An instrument's removable ABS housing stands on a metal side beam, and this part joins the two: it sits on the beam and belongs to the housing. Taking the beam's top and centre line as datum, with y along it: the beam is 10 mm wide, the housing wall's inner face is 12 mm outboard, M4 threads lie at y = 65 and 135 mm, and 4 mm dowels stand 5 mm proud at y = 34 and 212 mm. The dowels must fix the housing sideways only, since another seat fixes it lengthways and the two may disagree by 1.5 mm either way; a moving head passes 19 mm inboard. It shares a weight of about 5 kg and takes a 100 N push sideways; 150 a year.

ABS V0 lets me cement this piece to the wall, so no screw shows outside. It is a straight bar routed from 12 mm sheet, 20 mm wide and 200 mm long, which gives a joint of 200 x 12 mm: 0.04 MPa for a direct pull of 100 N.

The four holes are slots along the beam. Those for the dowels are 4.1 mm wide, so the housing is held sideways to within 0.05 mm, and 3 mm longer than wide, which allows the 1.5 mm of disagreement each way. The screw slots have the same extra length and are 5 mm wide, so the screws clamp without locating anything.

If one dowel takes the whole push, it bears on the straight side of its slot, along a line 5 mm high. At the 40 MPa or so where ABS yields, 100 N need a strip 0.5 mm wide, and the round dowel has that once it has sunk in by about 0.02 mm: a faint dent, which does no harm. The bar ends 8 mm inboard of the centre line, enough to carry a 9 mm washer and well clear of the head.

The part in FreeCAD (millimetres):

```python
"""Cleat. The beam's centre line lies at x = 169 and its top at z = 108; +x points outboard."""

import FreeCAD as App
import Part
from FreeCAD import Vector

HALF_W = 187
SHELL_T = 6
INNER_X = HALF_W - SHELL_T
CLEAT_T, CLEAT_X, CLEAT_Y, CLEAT_SCREW_Y, CLEAT_DOWEL_Y = 12, 161, (25, 225), (65, 135), (34, 212)
CLEAT_PLAY = 3  # along y, in its slots: two dowels set the housing sideways, another seat lengthways
SKIRT_X = 178.5
SKIRT_T = 4
SKIRT_PLAY = 0.5
FRAME_X = SKIRT_X - SKIRT_T - SKIRT_PLAY
FRAME_Z = 108  # top of the beams
SIDE_X = FRAME_X - 10
DOWEL_D = 4


def slot(length, width):
    """A round-ended slot along y about the origin, by its overall length."""
    r = width / 2
    h = (length - width) / 2
    a, b, c, d = Vector(r, -h, 0), Vector(r, h, 0), Vector(-r, h, 0), Vector(-r, -h, 0)
    return Part.Face(Part.Wire([
        Part.LineSegment(a, b).toShape(),
        Part.Arc(b, Vector(0, h + r, 0), c).toShape(),
        Part.LineSegment(c, d).toShape(),
        Part.Arc(d, Vector(0, -h - r, 0), a).toShape(),
    ]))


RIGHT_X = (SIDE_X + FRAME_X) / 2

cleat = Part.makeBox(INNER_X - CLEAT_X, CLEAT_Y[1] - CLEAT_Y[0], CLEAT_T, Vector(CLEAT_X, CLEAT_Y[0], FRAME_Z))
corners = [
    e for e in cleat.Edges
    if abs(e.CenterOfMass.x - CLEAT_X) < 0.01 and abs(e.CenterOfMass.z - FRAME_Z - CLEAT_T / 2) < 0.01
]
cleat = cleat.makeFillet(5, corners)
for places, width in ((CLEAT_SCREW_Y, 5), (CLEAT_DOWEL_Y, DOWEL_D + 0.1)):
    for y in places:
        profile = slot(width + CLEAT_PLAY, width).translated(Vector(RIGHT_X, y, FRAME_Z))
        cleat = cleat.cut(profile.extrude(Vector(0, 0, CLEAT_T)))

result = cleat
Part.show(result)
```
